Inside a boat's formed PETG tub, this part holds the battery and carries the electronics tray above it. Datum: the tub's inside floor, at its centre. The flat floor is about 199 × 147 mm.

The battery is a flat pack, 142 × 132 × 38 mm, 1.2 kg, with leads leaving one end 25 mm above the floor. It should not lie on the floor itself, where condensation collects. The tray is a 4 mm plate with 4.5 mm holes at x = ±88, y = ±62. Two 6 mm sponge pads under it are to press on the battery, squeezed to 4 mm.

The tub stands in water and can't be drilled. The boat gets carried tilted and may be set down hard. The tray is taken off for service. One per boat, 20 boats a year.

It is printed in PETG, the tub's own material, so one adhesive suits both, and it stands on its base without supports.

Two rails, 16 mm wide and 3 mm thick, lift the battery off the damp floor and give the glue its area. Round the battery runs a fence, 2.4 mm thick and 12 mm high, with 0.5 mm of play on each side. It stops the pack from sliding when the boat is tilted, and stays well below the leads at 25 mm.

Four posts, 12 mm in diameter, stand on the rails' ends under the tray's holes. Their height follows from the stack: 3 mm of rail, 38 mm of battery and 4 mm of squeezed pad make 45 mm. The tray thus holds the battery down without a strap.

Each post takes an M4 heat-set insert in a 10 mm deep hole, since the tray is removed often.

CAD program (CadQuery, mm):

```python
"""Battery cradle."""

import cadquery as cq

M4_INSERT = 5
INSERT_L = 8
CRADLE_T, RAIL_W, POST_D, POSTS = 3, 16, 12, (176, 124)
BATTERY_L, BATTERY_W, BATTERY_H, FENCE_T, FENCE_H = 142, 132, 38, 2.4, 12  # eight 32700 cells, lying flat
PAD_FITTED = 4
POST_H = CRADLE_T + BATTERY_H + PAD_FITTED


def grid(length, width):
    return [(x * length / 2, y * width / 2) for x in (-1, 1) for y in (-1, 1)]


room = BATTERY_L + 1, BATTERY_W + 1
# two rails keep the battery off the floor
rails = (
    cq.Workplane("XY")
    .pushPoints([(0, -POSTS[1] / 2), (0, POSTS[1] / 2)])
    .slot2D(POSTS[0] + RAIL_W, RAIL_W)
    .extrude(CRADLE_T)
)
fence = (
    cq.Workplane("XY")
    .rect(room[0] + 2 * FENCE_T, room[1] + 2 * FENCE_T)
    .extrude(FENCE_H)
    .edges("|Z")
    .fillet(3 + FENCE_T)
    .cut(cq.Workplane("XY").rect(*room).extrude(FENCE_H).edges("|Z").fillet(3))
)
posts = cq.Workplane("XY").pushPoints(grid(*POSTS)).circle(POST_D / 2).extrude(POST_H)
cradle = (
    rails.union(fence)
    .union(posts)
    .faces(">Z")
    .workplane(origin=(0, 0, POST_H))
    .pushPoints(grid(*POSTS))
    .hole(M4_INSERT, INSERT_L + 2)
)

result = cradle
```
